An equipment rack stands on four screw-in feet. At each front corner we need a piece that takes the foot's load into the base.

Datum: the foot's axis, at the underside of the base's 3 mm deck. The deck's flat ends 16 mm outboard and 42 mm in front, where its edges bend down. A cross beam under the deck has its front face 62 mm behind the axis, with a top edge rounded to 26 mm radius. A 16 mm deck hole, centred 32 mm inboard and 50 mm behind, must stay open. An M16 nut, 25 mm across, hangs below the piece on the axis; the stem passes up through it.

Loads: 7.7 kN upward, or, on a side slope, 6.6 kN upward with 1.2 kN inboard at the floor, 112 mm below the deck. Keep 1.5 on yield. Dry hall. Both corners, mirrored: 4,000 a year.

The side slope decides. The nearest stiff edge is the deck's side bend, 16 mm away. About it, 6.6 kN × 16 mm plus 1.2 kN × 108 mm makes 235 Nm. An 8 mm plate 111 mm long has a section modulus of 1184 mm³, so it sees about 200 MPa even without the deck's help. S235 would leave a factor of only 1.2; S355 leaves 1.8.

The plate is a plain rectangle, laser cut and welded to deck and beam. It is 40 mm wide: from the side bend to the edge of the open hole. It is 111.2 mm long: from the front bend to where the beam's rounded edge has fallen 8 mm, so that the plate's lower edge meets the beam and the weld has no gap to fill there. The 17 mm hole clears the M16 stem. With no bends, the plate serves the other corner turned over.

The part in CadQuery (millimetres):

```python
"""Foot plate, for the right-hand corner as seen from the front.

The origin is the plate's inboard front corner, at mid-thickness; x runs outboard, y to the rear, z up.
The foot's axis is at x = 24, y = 42, and the deck's underside at z = 4.
"""

import cadquery as cq

WIDTH = 600
BASE_T, BEAM_T = 3, 8  # sheet of the base and its beams
BEND_R = 3
BASE_ROUND = BASE_T + BEND_R
M16_CLEAR = 17
FOOT_X, FOOT_Y = 278, (48, 1045)  # the feet's axes: out from the rack's middle, and back from its front (front pair, rear pair)
DECK_W = WIDTH - 2 * BASE_ROUND
FOOT_PLATE_W, FOOT_PLATE_L = 40, 111.2  # the length runs from the deck's front bend to the beam
FOOT_PLATE_HOLE = (FOOT_X - DECK_W / 2 + FOOT_PLATE_W, FOOT_Y[0] - BASE_ROUND)

result = (
    cq.Workplane("XY")
    .box(FOOT_PLATE_W, FOOT_PLATE_L, BEAM_T, centered=(False, False, True))
    .faces(">Z")
    .workplane(origin=(0, 0, 0))
    .pushPoints([FOOT_PLATE_HOLE])
    .hole(M16_CLEAR)
)
```
